- Keeps two plastic slide pads in place inside the mouth of a telescopic boom. One sits on each of the four walls, and all four are alike.
- The gap between the outer wall and the sliding section is 6 mm.
- Flat inner wall: 116 mm wide at top and bottom, 136 mm at the sides.
- Pads: 44 x 80 x 5.8 mm, centred 28 mm either side of the wall's midline, from 7 to 87 mm inside the mouth.
- The outer wall, 8 mm thick, has two countersunk holes for M8 x 12 screws, 24 mm either side of the midline and 98 mm inside the mouth.
- A collar on the sliding section stops 27 mm ahead of the mouth.
- The loaded pair carries up to 64 kN. At friction 0.2 the pads drag along the boom with 13 kN.
- Grease and grit. 160 a year.

The keeper must stay off the sliding section yet hold the pads by their edges. In a 6 mm gap I choose 4 mm of S355. That leaves 2 mm of clearance, and the pads stand 1.8 mm proud of it.

It is a laser-cut frame with two windows, 0.2 mm clear round each pad. Between the pads' rounded corners 38 mm of each edge bears, so the drag presses there with 13,000 / (2 × 38 × 4) = 43 MPa, which acetal can bear. As the boom runs out, the front bar takes that push. It is nearly 14 mm deep, so I let it stand 7 mm out of the mouth, still 20 mm short of the collar. The three strips that tie it back total 27 × 4 mm and see about 120 MPa on average.

Two M8 threads at the rear take the screws, whose tips end flush with the plate. The 116 mm width fits the narrower walls, so one piece serves all four.

The part in CadQuery (millimetres):

```python
"""Outer keeper."""

import cadquery as cq

SIDES = (-1, 1)

MIDDLE = (140, 160, 20, -170, 1315, 6)
PAD_L = 80
PAD_SET = 7
PAD_PLAY = 0.2
KEEPER_T, KEEPER_Y, KEEPER_SIDE, KEEPER_RIB = 4, (-110, 7), 8, 12  # from the mouth; the keeper's windows take the pads' drag
KEEPER_SCREWS = [(-24, -98), (24, -98)]


def flat_half(section):
    return section[0] / 2 - section[2]


def windows(section):
    """The middles of the two mouth pads that a section slides on."""
    return [(s * (flat_half(section) + KEEPER_RIB / 2) / 2, -PAD_SET - PAD_L / 2) for s in SIDES]


def keeper(section):
    """It frames the two pads that a section slides on, and is screwed into the next larger one's mouth."""
    half = flat_half(section) + KEEPER_SIDE
    y0, y1 = KEEPER_Y
    openings = (
        cq.Workplane("XY")
        .pushPoints(windows(section))
        .rect(flat_half(section) - KEEPER_RIB / 2 + 2 * PAD_PLAY, PAD_L + 2 * PAD_PLAY)
        .extrude(KEEPER_T)
        .edges("|Z")
        .fillet(3 + PAD_PLAY)
    )
    return (
        cq.Workplane("XY")
        .center(0, (y0 + y1) / 2)
        .rect(2 * half, y1 - y0)
        .extrude(KEEPER_T)
        .edges("|Z")
        .fillet(4)
        .cut(openings)
        .faces(">Z")
        .workplane(origin=(0, 0, 0))
        .pushPoints(KEEPER_SCREWS)
        .hole(8)
    )


result = keeper(MIDDLE)
```
